- Two doors side by side close the rear opening through which a technician reaches a process chamber. One is hinged on the left, the other on the right. 80 doors a year in all.
- The opening is 1055 x 685 mm, with no post between the doors. Each door's bay is 529 x 685 mm, so the two bays overlap by 3 mm and the doors share one gap. The doors lie flush with the cabinet. From the centre of each bay:
  - pivots of 6 mm in the upper and lower rails, 246.5 mm toward the hinge side and 10 mm behind the face, in nylon bushes 8 mm outside with 2.5 mm thick flanges
  - magnetic catch under the upper rail only, 219.5 mm toward the free side; poles 36 mm wide, from the rail to 18 mm below it, 24 mm behind the face, holding with 60 N
- The catch's switch stops drives and plasma, so it must sense every opening.
- Each door has a flush pull, body 39.8 x 103.8 mm.
- No window is needed. Dry indoor air.

Left and right doors differ only in their hinge side, so I make one piece that serves both: turned upside down, it becomes the other hand. For that, everything has to suit both positions. The pivot holes are alike in the top and bottom flanges, and the pull sits at mid-height.

The door has two tabs, one folded from each flange near the free edge. Whichever is uppermost meets the catch under the upper rail; the other is for a second catch, on the lower rail. Each is 40 mm wide and lies 24 mm behind the face, level with the poles.

The door is a pan of 1.5 mm DC01, 523 x 679 mm, with 20 mm flanges that keep the large blank face stiff. Laser cutting and folding need no special tool. The gaps are 3 mm, which leaves the bush flanges 0.5 mm.

The pull is 57 mm from the free edge. With 30 N for each catch, 2 x 30 x 466 / 451 = 62 N opens the door there, as much as with a single catch of 60 N.

The upper catch alone can't sense every opening. It holds only the top corner, and the flanges stiffen the pan against bending but not against twist. With a plate stiffness of 64 900 N mm, the lower free corner gives 466 x 679 / (2 x 64 900 x 0.7) = 3.5 mm for the first newton, and 10 mm or more at 10 N, while the upper switch still reads shut. So I ask the designer of the rails for a second catch, on top of the lower rail: 219.5 mm toward the free side, with poles 36 mm wide, from the rail to 18 mm above it and 24 mm behind the face. Its switch goes in series with the first, and each catch holds with 30 N instead of 60 N. Then neither free corner can leave its magnet unsensed. Without the lower catch the need is missed. The model below shows only the door, with the tabs for both catches.

CAD program (CadQuery, mm):

```python
"""Service door."""

import cadquery as cq

HEIGHT = 1750
TUBE = 40
WAIST_Z, HEAD_Z = 985, HEIGHT - TUBE  # undersides of the rails
UPPER_MULLIONS = (-510, 585)
SHEET, BEND_R, DOOR_DEPTH = 1.5, 1.5, 20
DOOR_GAP = 3
PIVOT_IN, PIVOT_DEPTH, BUSH_D = 15, 10, 8  # from the hinge edge and from the face
CATCH_IN = 42
STRIKE_W, STRIKE_H, STRIKE_DEPTH = 40, 18, 24  # the tab that a catch pulls on
PULL_W, PULL_H, PULL_IN, PULL_RIM = 48, 112, 57, 4
UPPER = (WAIST_Z + TUBE, HEAD_Z)

bay_width = UPPER_MULLIONS[1] - UPPER_MULLIONS[0] - TUBE
width = (bay_width + DOOR_GAP) / 2 - 2 * DOOR_GAP
height = UPPER[1] - UPPER[0] - 2 * DOOR_GAP
corner = BEND_R + SHEET


def channel(across, length):
    """A sheet along Y with its face on z = 0 and two flanges folded back."""
    outside = (
        cq.Workplane("XY", origin=(0, 0, -DOOR_DEPTH))
        .box(across, length, DOOR_DEPTH, centered=(True, True, False))
        .edges("|Y and >Z")
        .fillet(corner)
    )
    inside = (
        cq.Workplane("XY", origin=(0, 0, -DOOR_DEPTH))
        .box(across - 2 * SHEET, length, DOOR_DEPTH - SHEET, centered=(True, True, False))
        .edges("|Y and >Z")
        .fillet(BEND_R)
    )
    return outside.cut(inside)


def strike(flange, middle):
    """A tab folded in from the edge of a pan's flange, which lies that far from the pan's middle."""
    return (
        cq.Workplane("YZ", origin=(middle, 0, 0))
        .moveTo(flange - STRIKE_H, -STRIKE_DEPTH)
        .lineTo(flange - corner, -STRIKE_DEPTH)
        .tangentArcPoint((flange, corner - STRIKE_DEPTH), relative=False)
        .lineTo(flange, -2 * corner)
        .lineTo(flange - SHEET, -2 * corner)
        .lineTo(flange - SHEET, corner - STRIKE_DEPTH)
        .tangentArcPoint((flange - corner, SHEET - STRIKE_DEPTH), relative=False)
        .lineTo(flange - STRIKE_H, SHEET - STRIKE_DEPTH)
        .close()
        .extrude(STRIKE_W / 2, both=True)
    )


# A sheet with its face on z = 0 and four flanges folded back
sides = channel(width, height - 2 * corner)
ends = channel(height, width - 2 * corner).rotate((0, 0, 0), (0, 0, 1), 90)
leaf = sides.union(ends)

# The holes for its pivots and pull
pivots = (
    cq.Workplane("XZ", origin=(PIVOT_IN - width / 2, 0, -PIVOT_DEPTH))
    .circle(BUSH_D / 2)
    .extrude(height / 2, both=True)
)
pull = (
    cq.Workplane("XY", origin=(width / 2 - PULL_IN, 0, 0))
    .box(PULL_W - 2 * PULL_RIM, PULL_H - 2 * PULL_RIM, 2 * SHEET)
    .edges("|Z")
    .fillet(2)
)
leaf = leaf.cut(pivots).cut(pull)

# A strike at both ends, for the catches on the upper and the lower rail
tab = strike(height / 2, width / 2 - CATCH_IN)
result = leaf.union(tab).union(tab.mirror("XZ"))
```
